Plants change the gripping tool on this robot with every mould, and this is the part it bolts to. The tools have four M6 screws at 70 x 60 mm, two 5 mm dowels 70 mm apart across the middle, and a flat back that must meet no screw heads. Behind the part are two cranks; from the midpoint between them, their M5 threads lie at x = ±13, y = ±14 mm. The tool's centre is wanted at x = -10. A stop bolt strikes the rear at x = 32, y = 0 with about 300 N. Vacuum must pass from a G1/8 elbow behind to the tool. The tool and moulding weigh 3 kg, centred up to 70 mm off the face, and a crash into the end stop of the sideways travel brings 51 m/s². We make 300 a year.

A flat plate, 100 x 90 x 8 mm, covers the tool's pattern and reaches x = 40 mm, so the stop bolt's centre lands 8 mm inside its edge. There 300 N acts 19 mm beyond the nearest crank screws: 5.7 N m over the plate's width less two countersinks, about 8 MPa.

In the crash the load pulls with 153 N at 70 mm, or 11 N m, which the four M6 threads share. Cut straight into eight millimetres of aluminium, they would have 1.3 diameters of grip. That's enough for this load, but threads used at every mould change would wear first. So the four holes take stainless wire thread inserts, M6 and 6 mm long, which sit within the 8 mm and can be replaced. Their one diameter of grip is enough too: even across the 60 mm spacing, the crash pulls each screw with only about 90 N. The holes are drilled 6.3 mm and cut to 7.3 mm with the inserts' own tap. Each insert is set half a millimetre under the tool's face, and its tang is broken off.

The crank screws are countersunk from the tool's side, so the face stays flush. The dowel holes are reamed, so a tool goes back to its place. A G1/8 thread at x = -25, y = 36 mm passes right through and takes the elbow behind.

The outline is laser-cut from 6061; the holes are drilled and tapped afterwards. The plate isn't painted, so the tool seats flat.

The model, in CadQuery:

```python
"""Tool plate."""

import cadquery as cq

SIDES = (-1, 1)
CLEAR = {3: 3.4, 4: 4.5, 5: 5.5, 6: 6.6, 8: 9, 10: 11, 12: 13.5}
CRANK_T = 10
EYE_W = 14
EYE_WASHER = 2
TOOL_X, TOOL_L, TOOL_W, TOOL_T, TOOL_SCREW_XS, VACUUM_AT, TOOL_DOWEL = -10, 100, 90, 8, (-13, 13), (-25, 36), 5
TOOL_HOLES = [(TOOL_X + 35 * s, 30 * t) for s in SIDES for t in SIDES]
CRANK_Y = (EYE_W + CRANK_T) / 2 + EYE_WASHER
PORT_D = 9.7  # G1/8
INSERT_D = 7.3  # tapped for an M6 wire thread insert

screws = [(x, CRANK_Y * s) for x in TOOL_SCREW_XS for s in SIDES]

result = (
    cq.Workplane("XY")
    .box(TOOL_L, TOOL_W, TOOL_T, centered=(True, True, False))
    .translate((TOOL_X, 0, 0))
    .edges("|Z")
    .fillet(4)
    .faces("<Z")
    .workplane(origin=(0, 0, 0))
    .pushPoints(screws)
    .cskHole(CLEAR[5], CLEAR[5] + 2 * 2.85, 90)
    .faces(">Z")
    .workplane(origin=(0, 0, 0))
    .pushPoints(TOOL_HOLES)
    .hole(INSERT_D)  # inserts 6 long, 0.5 under the tool's face
    .faces(">Z")
    .workplane(origin=(0, 0, 0))
    .pushPoints([(TOOL_X, 35 * s) for s in SIDES])
    .hole(TOOL_DOWEL)  # dowels of the tool
    .faces(">Z")
    .workplane(origin=(0, 0, 0))
    .pushPoints([VACUUM_AT])
    .hole(PORT_D)  # G1/8
)
```
